Three small geared shafts count a motor's turns; this casing holds them, their resolvers and the circuit board. Sizes in mm; z from the casing's foot.

- Base: a 37.5 seat round the foot. Three 2.2 tapping screws pass through at radius 16, at 60, 180 and 300°.
- Shafts: at radius 8.46 (270°), 8.31 (30°) and 8.61 (150°). Gears up to 9.3 across turn from z 1.4 to 3.4. A centre gear's screw ends at z 7.2.
- Bearings: two per shaft, 7 across and 3 wide, from z 4.6 to 10.6.
- Resolver cores: 12.98 across, from z 12.5, with an outward ear 0.8 × 1.6; windings within radius 5.85 hang below.
- Board: 38 across, at z 16.5, with sockets beneath at 90° and 210°. The one at 90° takes its plug from outside, through the wall. Six pins come up at radius 14.4, 210°, from the header of the main resolver, which lies in the base: 4 × 6, 1.5 high from z 0, on a lug 6.4 wide.
- Each resolver rotor is only 0.3 off centre, and an error of 6° loses the count.
- A cover leaves 41 across. About 90 °C. 20,000 a year.

The 6° limit governs this piece. With a throw of 0.3 mm, each 0.02 mm of offset between bearing and resolver turns the reading by about 4°. No mould holds that, so the casing is moulded in glass-filled PPS and its seats are then milled in one set-up, held by the turned register on its foot.

Each shaft gets a stepped pocket: 7.02 mm for the bearings, with a lip under them, and above it 13 mm for the resolver core. A notch takes the core's ear and fixes its angle. The core rests on a narrow ledge, clear of its windings.

A deck carries the pockets, and the bearings' tubes hang from it to just above the gears. The outer wall is about 2 mm, and two extra hollows avoid thick lumps between the pockets.

A rim and three screw posts support the board. Bays clear its sockets, and small funnels lead the six pins through.

The model, in FreeCAD:

```python
"""Encoder casing. Its register is turned, and the seats of each small resolver and of its bearings are milled true to it and to each other."""

import math
import FreeCAD as App
import Part
from FreeCAD import Vector

PLAY = 0.04
MOULD_PLAY = 0.1
BASE_DECK = 7  # the casing's foot (z = 0 here) above the base's foot, from which SIDE_BEARING_Z and SMALL_Z are measured
RING_OUT = 0.45
MODULE = 0.3
CENTRE_TEETH = 28
MESH_PLAY = 0.06
SIDE_GEARS = {"Sector": (28, 270), "Fast": (27, 30), "Slow": (29, 150)}  # teeth, direction from the centre
SIDE_BEARING, SIDE_BEARING_Z = (3, 7, 3, 4.3), 11.6  # 683, two stacked
SMALL_D = 13
SMALL_YOKE_R = 5.4
SMALL_Z = 19.5
SMALL_EAR = (0.8, 1.6)
SEAT_PLAY = 0.02  # of a small stator and of its bearings: 4 degrees of error at worst, where the turn count bears 6
CASING_D, CASING_H, CASING_ROOM_R, CASING_DECK, CASING_FLOOR, CASING_TOP = 37.5, 16.5, 16.5, 9.6, 10.8, 14.2
CASING_REGISTER_L, CASING_LEAD_IN = 4, 0.2
CASING_SCREW_R = 16
CASING_SCREW_ANGLES = (60, 180, 300)
CASING_HOLE = 2.4
MAIN_LEAD_R = 14.4
MAIN_LEAD_ANGLE = 210
SIGNAL_PITCH = 2
HEADER = (4, 6, 1.5)
LUG_W = 6.4
SOCKET_Y = 12
SOCKET_SIZE = (7, 5.35, 3.15)
ORIGIN, Z_AXIS = Vector(0, 0, 0), Vector(0, 0, 1)


def polar(r, angle):
    """Placement at r from the centre, with its x axis pointing outwards."""
    a = math.radians(angle)
    return App.Placement(Vector(r * math.cos(a), r * math.sin(a), 0), App.Rotation(Z_AXIS, angle))


def centre_distance(teeth):
    return MODULE * (CENTRE_TEETH + teeth) / 2 + MESH_PLAY


CASING_HOLES = [polar(CASING_SCREW_R, a) for a in CASING_SCREW_ANGLES]
SIDE_AXES = {name: polar(centre_distance(teeth), angle) for name, (teeth, angle) in SIDE_GEARS.items()}
HEADER_PINS = [(i * SIGNAL_PITCH, j * SIGNAL_PITCH) for i in (-0.5, 0.5) for j in (-1, 0, 1)]
ON_HEADER = polar(MAIN_LEAD_R, MAIN_LEAD_ANGLE)
MAIN_LEAD_HOLES = [ON_HEADER * App.Placement(Vector(x, y, 0), App.Rotation()) for x, y in HEADER_PINS]


def copies(shape, places, z=0):
    """The shape at each of the places, raised by z."""
    raised = shape.translated(Vector(0, 0, z))
    return [raised.transformed(place.toMatrix()) for place in places]


def half_section(points):
    """(radius, z) points as a face to revolve."""
    corners = [Vector(r, 0, z) for r, z in points]
    return Part.Face(Part.makePolygon(corners + corners[:1]))


def drafted_block(length, width, height, taper):
    """A block centred on the z axis, narrowing from z = 0 to height, which may be negative."""
    sections = []
    for z in (0, height):
        inset = abs(z) * math.tan(math.radians(taper))
        x, y = length / 2 - inset, width / 2 - inset
        sections.append(Part.makePolygon([Vector(-x, -y, z), Vector(x, -y, z), Vector(x, y, z), Vector(-x, y, z), Vector(-x, -y, z)]))
    return Part.makeLoft(sections, True, True)


CASING_REGISTER_R = (CASING_D - PLAY) / 2


def ledge_r(yoke_r):
    """Inside of the ledge on which a resolver's core lies, clear of its insulator."""
    return yoke_r + RING_OUT + MOULD_PLAY


def lug_way(height):
    """Room for the main resolver's lug and header; it stands on z = 0."""
    way = drafted_block(HEADER[0] + 4 * MOULD_PLAY, LUG_W + 2 * MOULD_PLAY, height, 0.5)
    return way.transformed(ON_HEADER.toMatrix())


CASING_CORES = [polar(12.6, angle + 60) for _, angle in SIDE_GEARS.values() if angle + 60 != MAIN_LEAD_ANGLE]
BEARING_SEAT_D, BEARING_SEAT_Z, STATOR_SEAT_Z = SIDE_BEARING[1] + SEAT_PLAY, SIDE_BEARING_Z - BASE_DECK, SMALL_Z - BASE_DECK
CASING_REGISTER = [(CASING_REGISTER_R - CASING_LEAD_IN, 0), (CASING_REGISTER_R, CASING_LEAD_IN), (CASING_REGISTER_R, CASING_REGISTER_L)]


def gear_room():
    """The hollow under the casing's deck, round the screw bosses and a tube for each pair of bearings."""
    tube, mouth = SIDE_BEARING[1] / 2 + 1.2, SIDE_BEARING_Z - BASE_DECK - 0.8
    room = Part.makeCone(CASING_ROOM_R, CASING_ROOM_R - 0.15, CASING_DECK)
    # the seam lies in a screw boss, which keeps the wall whole
    room = room.rotated(ORIGIN, Z_AXIS, CASING_SCREW_ANGLES[0])
    room = room.fuse(lug_way(CASING_DECK)).removeSplitter()
    room = room.cut(copies(Part.makeCone(2.4, 2.6, CASING_DECK), CASING_HOLES))
    return room.cut(copies(Part.makeCone(tube, tube + 0.15, CASING_DECK - mouth), SIDE_AXES.values(), mouth))


def side_pocket(stock):
    """A pair of bearings' seat under that of their resolver, with stock left on both."""
    bearing, stator, ledge = BEARING_SEAT_D / 2, SMALL_D / 2, ledge_r(SMALL_YOKE_R)
    pocket = half_section([(0, 0), (bearing - 0.7, 0), (bearing - 0.7, BEARING_SEAT_Z), (bearing - stock, BEARING_SEAT_Z), (bearing - stock, CASING_FLOOR - 0.3 - stock), (bearing + 0.3, CASING_FLOOR),
                           (ledge, CASING_FLOOR), (ledge, STATOR_SEAT_Z), (stator - stock, STATOR_SEAT_Z), (stator - stock, CASING_TOP - 0.3 - stock), (stator + 0.3, CASING_TOP), (0, CASING_TOP)])
    pocket = pocket.revolve(ORIGIN, Z_AXIS, 360)
    # notch for the stator's ear
    length, width = SMALL_EAR[0] + 1, SMALL_EAR[1] + MOULD_PLAY
    notch = Part.makeBox(length, width, CASING_TOP - STATOR_SEAT_Z,
                         Vector(stator + SMALL_EAR[0] + MOULD_PLAY - length, -width / 2, STATOR_SEAT_Z))
    return pocket.fuse(notch).removeSplitter()


def encoder_casing(stock):
    outside = (CASING_D - MOULD_PLAY) / 2
    casing = Part.makeCone(outside, outside - 0.17, CASING_H)
    register = Part.makeCone(CASING_REGISTER_R + stock + 0.1, CASING_REGISTER_R + stock + 0.02, CASING_REGISTER_L)  # the register has draft until it is turned
    casing = casing.fuse(register).removeSplitter()
    casing = casing.cut(gear_room())
    # a rim and three posts carry the board
    board_room = Part.makeCylinder(outside - 1.7, CASING_H - CASING_TOP, Vector(0, 0, CASING_TOP))
    board_room = board_room.rotated(ORIGIN, Z_AXIS, CASING_SCREW_ANGLES[0])
    board_room = board_room.cut(copies(Part.makeCylinder(2.4, CASING_H - CASING_TOP), CASING_HOLES, CASING_TOP))
    casing = casing.cut(board_room)
    casing = casing.cut(copies(side_pocket(stock), SIDE_AXES.values()))
    casing = casing.cut(copies(Part.makeCone(3.1, 3.25, CASING_H - CASING_FLOOR), CASING_CORES, CASING_FLOOR))
    # bays for the two sockets, funnels for the main resolver's pins, screw holes
    socket_bay = drafted_block(SOCKET_SIZE[0] + 1.4, 10, CASING_FLOOR - CASING_H, 1.5)
    casing = casing.cut(socket_bay.translated(Vector(0, SOCKET_Y - 0.6 + 10 / 2, CASING_H)))
    header_bay = drafted_block(HEADER[0] + 0.8, HEADER[1] + 0.8, CASING_FLOOR - CASING_H, 1.5)
    casing = casing.cut(copies(header_bay, [ON_HEADER], CASING_H))
    casing = casing.cut(copies(Part.makeCone(0.8, 0.5, CASING_FLOOR - CASING_DECK), MAIN_LEAD_HOLES, CASING_DECK))
    casing = casing.cut(copies(Part.makeCone(CASING_HOLE / 2 - 0.05, CASING_HOLE / 2 + 0.1, CASING_H), CASING_HOLES))
    return casing.removeSplitter()


turning = half_section([*CASING_REGISTER, (CASING_D, CASING_REGISTER_L), (CASING_D, 0)]).revolve(ORIGIN, Z_AXIS, 360)
casing = encoder_casing(0).cut(turning)

result = casing.removeSplitter()
Part.show(result)
```
